Design the foot that holds a bearing insert on a conveyor frame. Datum: shaft axis and ball plane.
- Frame face 49.2 below the axis, 205 x 60 mm, with 110 mm free height above it.
- Two M14 bolts with 28 mm washers, 137 apart, each up to 3 mm out along that line; 32 kN each.
- Insert: sphere 79.995 mm, 21 wide with 0.5 chamfers. It tilts 2 degrees, held by light friction. Its inner ring, 50.5 mm across, reaches 30.2 in front and 19 behind. With the shaft out, the insert must be replaceable.
- A 2 mm pin stands out of the sphere to radius 41.3, 5 behind the ball plane, near horizontal. It must stop the insert from turning.
- Grease enters the insert 6 in front of the ball plane, 45 degrees from upright, from an M6 x 1 nipple with 5.5 mm of thread. The eye of the nipple's cap, 10 mm across, lies round it on the housing.

Loads: 18.1 kN down, 3 kN thrust. Outdoors. 100,000 a year.

One grey iron sand casting, parted in the ball plane, avoids the machined joint of a split housing. The seat is turned to 79.99 mm for 0.005 mm of grip. J7 would let seats reach 80.018 mm, while inserts ground to h5 run only from 79.987 to 80.000. So seats are fine-turned to between 79.982 and 79.995 mm, and each is paired with an insert that gives this grip. Its mouths are 77.2 mm, so the insert is trapped. Two rear slots, 24 wide and 85 across, admit it edgewise, and their walls also stop the pin. They lie beside the axis, clear of the downward load, which gives 18,100/(80 x 17) = 13 MPa on the seat, less groove and chamfers.

A groove 3 mm wide round the seat carries grease to the insert at any turn, and still meets the inlet at 2 degrees. The nipple gets a flat 12 mm spot face.

The bolt slots are 21 x 17 mm, for 3.5 mm of travel each way. The pads are milled at 18 mm, and the hollow beneath is 2 mm wider a side than the slot, so most of the washer's rim bears over solid iron. The base has 2.5 mm of stock for milling. Paint covers the outside; the seat is masked.

CAD program (CadQuery, mm):

```python
"""Housing. The origin is on the frame face, 49.2 below the shaft axis, in the ball plane; the front is at -Y."""

import math
import cadquery as cq

AXIS_HEIGHT = 49.2
BASE_LENGTH, BASE_WIDTH = 184, 52
FOOT_HEIGHT, FOOT_GAP = 14.5, 72
BOLT_CENTRES, SLOT_LENGTH, SLOT_WIDTH = 137, 21, 17  # for M14 bolts, tightened to 90 N m
PAD_HEIGHT, PAD_WIDTH, PAD_SPAN, PAD_CROWN = 18, 31, 174, 0.4
FLAT_X, FLAT_LENGTH, FLAT_CORNER_R = 70, 40, 1.5
HOLLOW_MARGIN, HOLLOW_DEPTH = 2, 9.5  # cored hollow under each slot, inside the washer's rim
RING_R, FLANK_LEAN = 49, 2
ROOT_WIDTH, CROWN_WIDTH, WAIST_WIDTH, WAIST_LENGTH = 36, 26, 22, 74
RECESS_D, RECESS_LEAN = 85, 10
DRAFT, PAD_DRAFT = 3, 1.2
TOE_R, HEEL_R, RING_EDGE_R, EDGE_R, BLEND_R = 5, 3.5, 2.5, 1.5, 3
PAD_EDGE_R, PAD_BLEND_R = 1.2, 2
CAST_STOCK = 2.5
SEAT_D = 80
SEAT_FIT = -0.01
LOADING_WIDTH, LOADING_SPAN = 24, 85  # two loading slots in the rear
GREASE_OFFSET = 6
GROOVE_WIDTH, GROOVE_D = 3, 82  # grease groove round the seat
NIPPLE_ANGLE, PORT_OFFSET = 45, 5.5  # the outer ring covers the port up to 2.9 degrees of tilt
SPOT_R, SPOT_D = 48.3, 12  # spot face under the cap's eye
PORT_D, PORT_PITCH, PORT_DEPTH = 6, 1, 7.5  # M6 for a DIN 71412 nipple
OUTER_WIDTH = 21
SEAT_HALF = OUTER_WIDTH / 2
SEAT_R = (SEAT_D + SEAT_FIT) / 2
GREASE_ANGLE = 90 + NIPPLE_ANGLE


def radial(angle, r, y):
    """A plane on the insert whose normal points away from the shaft."""
    c, s = math.cos(math.radians(angle)), math.sin(math.radians(angle))
    return cq.Plane(origin=(r * c, y, AXIS_HEIGHT + r * s), xDir=(0, 1, 0), normal=(c, 0, s))


INSERT = cq.Plane(origin=(0, 0, AXIS_HEIGHT), xDir=(1, 0, 0), normal=(0, -1, 0))
REAR = cq.Plane(origin=(0, 0, AXIS_HEIGHT), xDir=(1, 0, 0), normal=(0, 1, 0))
PORT = radial(GREASE_ANGLE, SPOT_R, -PORT_OFFSET)


def new_edges(body, *parts):
    """The edges of a body that none of its parts had."""
    old = cq.Compound.makeCompound([e for part in parts for e in part.edges().vals()])
    return body.edges().filter(
        lambda e: old.distance(cq.Vertex.makeVertex(*e.positionAt(0.5).toTuple())) > 1e-3
    )


def make_arch():
    """The front half of the ring on its flanks, narrower at the crown than at the root."""
    lean = math.radians(FLANK_LEAN)
    sections = []
    for depth in (0, BASE_WIDTH / 2):
        inset = depth * math.tan(math.radians(DRAFT))
        r, base = RING_R - inset, inset - CAST_STOCK
        x, z = r * math.cos(lean), AXIS_HEIGHT + r * math.sin(lean)
        root = x + (z - base) * math.tan(lean)
        sections.append(
            cq.Workplane("XZ", origin=(0, -depth, 0))
            .moveTo(x, z)
            .lineTo(root, base)
            .lineTo(-root, base)
            .lineTo(-x, z)
            .threePointArc((0, AXIS_HEIGHT + r), (x, z))
            .close()
            .val()
        )
    # the front leans back from the root to the crown
    crown, step = AXIS_HEIGHT + RING_R, (ROOT_WIDTH - CROWN_WIDTH) / 2
    room = (
        cq.Workplane("YZ", origin=(-BASE_LENGTH / 2, 0, 0))
        .polyline([
            (-ROOT_WIDTH / 2 - step, -crown),
            (BASE_WIDTH, -crown),
            (BASE_WIDTH, 2 * crown),
            (-ROOT_WIDTH / 2 + 2 * step, 2 * crown),
        ])
        .close()
        .extrude(BASE_LENGTH)
    )
    arch = cq.Workplane(obj=cq.Solid.makeLoft(sections, True)).intersect(room)
    return arch.faces("<Y").edges("not <Z").fillet(RING_EDGE_R)


def make_foot():
    """The front half of the right foot."""
    return (
        cq.Workplane("XZ")
        .moveTo(FOOT_GAP / 2, -CAST_STOCK)
        .rect((BASE_LENGTH - FOOT_GAP) / 2, FOOT_HEIGHT + CAST_STOCK, centered=False)
        .extrude(BASE_WIDTH / 2, taper=DRAFT)
        .faces("<Y").edges("<X").fillet(HEEL_R)
        .faces("<Y").edges(">X").fillet(TOE_R)
        .faces(">Z").edges("not >Y").fillet(EDGE_R)
    )


def make_pad():
    """The front half of the right bolt pad."""
    top = PAD_HEIGHT + PAD_CROWN
    rise = BASE_WIDTH / 2 * math.tan(math.radians(PAD_DRAFT))
    under_top = (
        cq.Workplane("YZ", origin=(-BASE_LENGTH / 2, 0, 0))
        .polyline([
            (-BASE_WIDTH / 2, -CAST_STOCK),
            (BASE_WIDTH / 2, -CAST_STOCK),
            (BASE_WIDTH / 2, top + rise),
            (-BASE_WIDTH / 2, top - rise),
        ])
        .close()
        .extrude(BASE_LENGTH)
    )
    quarter = (
        cq.Workplane("XY")
        .box(BASE_LENGTH, BASE_WIDTH, 4 * PAD_HEIGHT, centered=(False, False, True))
        .translate((RECESS_D / 2, -BASE_WIDTH, 0))
    )
    return (
        cq.Workplane("XY")
        .slot2D(PAD_SPAN, PAD_WIDTH)
        .extrude(2 * PAD_HEIGHT)
        .intersect(under_top)
        .faces(">Z").edges().fillet(PAD_EDGE_R)
        .intersect(quarter)
    )


def make_casting():
    """The outside of the housing as cast, with stock under the base."""
    arch, foot, pad = make_arch(), make_foot(), make_pad()
    ring = (
        cq.Workplane(INSERT)
        .circle(RING_R)
        .extrude(ROOT_WIDTH / 2 + 0.1, taper=DRAFT)
        .edges("<Y").fillet(EDGE_R)
    )
    waist = (  # the web narrows between the feet, under the ring
        cq.Workplane("XY", origin=(0, -ROOT_WIDTH / 2 - BLEND_R, -CAST_STOCK))
        .ellipse(WAIST_LENGTH / 2, (ROOT_WIDTH - WAIST_WIDTH) / 2 + BLEND_R)
        .extrude(AXIS_HEIGHT)
        .cut(ring)
    )
    recess = (
        cq.Workplane(INSERT)
        .workplane(offset=SEAT_HALF)
        .circle(RECESS_D / 2)
        .extrude(ROOT_WIDTH / 2 - SEAT_HALF + 1, taper=-RECESS_LEAN)
        .edges(">Y").fillet(EDGE_R)
    )
    casting = arch
    for feature, blend in ((foot, BLEND_R), (pad, PAD_BLEND_R)):
        joined = casting.union(feature)
        casting = (
            new_edges(joined, casting, feature)
            .filter(lambda e: e.positionAt(0.5).y < -0.1 and e.positionAt(0.5).z > 0.1)
            .fillet(blend)
        )
    right = cq.Workplane("XY").box(
        BASE_LENGTH, 2 * BASE_WIDTH, 4 * AXIS_HEIGHT, centered=(False, True, True)
    )
    front = casting.intersect(right).mirror("YZ", union=True)
    casting = new_edges(front.cut(recess), front, recess).fillet(PAD_EDGE_R)
    return casting.cut(waist).mirror("XZ", union=True)


def make_loading_slots():
    """The room that takes the insert edgewise from the rear, and then the stop pin."""
    r, h = LOADING_SPAN / 2, LOADING_WIDTH / 2
    x = math.sqrt(r**2 - h**2)
    profile = (
        cq.Sketch()
        .arc((x, -h), (r, 0), (x, h))
        .segment((x, h), (-x, h))
        .arc((-x, h), (-r, 0), (-x, -h))
        .segment((-x, -h), (x, -h))
        .assemble()
        .vertices()
        .fillet(PAD_BLEND_R)
    )
    return (
        cq.Workplane(REAR)
        .placeSketch(profile)
        .extrude(SEAT_HALF + EDGE_R, taper=-PAD_DRAFT)
        .faces("<Y").edges().fillet(PAD_EDGE_R)
    )


def make_bolt_room():
    """One bolt slot and the hollow under it, running on into the core's prints."""
    slot = cq.Workplane("XY").slot2D(SLOT_LENGTH, SLOT_WIDTH).extrude(2 * PAD_HEIGHT)
    return (
        cq.Workplane("XY", origin=(0, 0, HOLLOW_DEPTH))
        .slot2D(SLOT_LENGTH + 2 * HOLLOW_MARGIN, SLOT_WIDTH + 2 * HOLLOW_MARGIN)
        .extrude(-HOLLOW_DEPTH - PAD_HEIGHT)
        .faces(">Z").edges().fillet(EDGE_R)
        .union(slot)
    )


casting, bolt_room, loading_slots = make_casting(), make_bolt_room(), make_loading_slots()
above_base = cq.Workplane("XY").box(
    2 * BASE_LENGTH, 2 * BASE_WIDTH, 4 * AXIS_HEIGHT, centered=(True, True, False)
)
flat = (
    cq.Workplane("XY")
    .box(FLAT_LENGTH, BASE_WIDTH, PAD_HEIGHT, centered=(True, True, False))
    .edges("|Y").fillet(FLAT_CORNER_R)
)

housing = casting.intersect(above_base)
for side in (-1, 1):
    housing = housing.cut(bolt_room.translate((side * BOLT_CENTRES / 2, 0, 0)))
for side in (-1, 1):
    housing = housing.cut(flat.translate((side * FLAT_X, 0, PAD_HEIGHT)))
housing = (
    housing
    .cut(cq.Workplane(INSERT).sphere(SEAT_R))
    .cut(cq.Workplane(INSERT).workplane(offset=GREASE_OFFSET).cylinder(GROOVE_WIDTH, GROOVE_D / 2))
    .cut(loading_slots)
    .cut(cq.Workplane(PORT).circle(SPOT_D / 2).extrude(RING_R - SPOT_R + 1))
    .cut(cq.Workplane(PORT).circle(PORT_D / 2).extrude(-PORT_DEPTH))
    .cut(cq.Workplane(PORT).circle((PORT_D - PORT_PITCH) / 2).extrude(-2 * PORT_DEPTH))
)

result = housing
```
